- Two of these a year, one on each side of a combat robot's free-running nose wheels. They hold both axles.
- Datum: the floor's upper face, on the wheels' common centre line.
- Axles: M5 bolts at 13 and 67 mm above the floor, each through a sleeve 8 mm across and 28 mm long that keeps the cheeks apart.
- Wheels: 50 mm across and 27 mm wide, between the cheeks.
- Lid: its underside is 80 mm above the floor. It must seat without resting on this piece.
- Metal brackets on the outer face tie the lower axle to the floor and bear up from the upper axle against the lid.
- Load: a 325 N landing on one wheel, shared by two cheeks, 163 N at an axle.
- Indoors, with shocks.

The piece only has to keep two axles 54 mm apart and pass shocks between them, so it is a flat strip. I rout it from 3 mm polycarbonate, which takes a blow without cracking.

The axle presses on 5 x 3 mm of plastic: 163/15 = 11 MPa, well under what polycarbonate bears. The strip is 32 mm wide, which leaves 13.4 mm beside each hole.

It is 79.5 mm high. The 0.5 mm under the lid makes sure that the lid seats on its frame and not on this edge.

The holes are 5.2 mm, a close fit on the M5 bolts, because they alone set the distance between the wheels. They are drilled in the same set-up as the outline is routed. Left and right are alike.

The part in CadQuery (millimetres):

```python
"""Cheek, drawn flat: Y is the height above the floor's upper face, and Z = 0 is the face towards the wheels."""

import cadquery as cq

HEIGHT = 90
PANEL = 5
WHEEL_D = 104
GROUND = (WHEEL_D - HEIGHT) / 2  # either way up
DECK = GROUND + PANEL
CEILING = GROUND + HEIGHT - PANEL
LEAD_IN = 0.5
OMNI_D = 50
OMNI_Z = (OMNI_D / 2, WHEEL_D - OMNI_D / 2)
AXLE_HOLE = 5.2
CHEEK_T = 3
CHEEK_L = 32
CHEEK_H = CEILING - DECK - LEAD_IN
CHEEK_HOLES = [(0, z - DECK) for z in OMNI_Z]

result = (
    cq.Workplane("XY")
    .rect(CHEEK_L, CHEEK_H)
    .extrude(CHEEK_T)
    .translate((0, CHEEK_H / 2, 0))
    .cut(cq.Workplane("XY").pushPoints(CHEEK_HOLES).circle(AXLE_HOLE / 2).extrude(CHEEK_T))
)
```
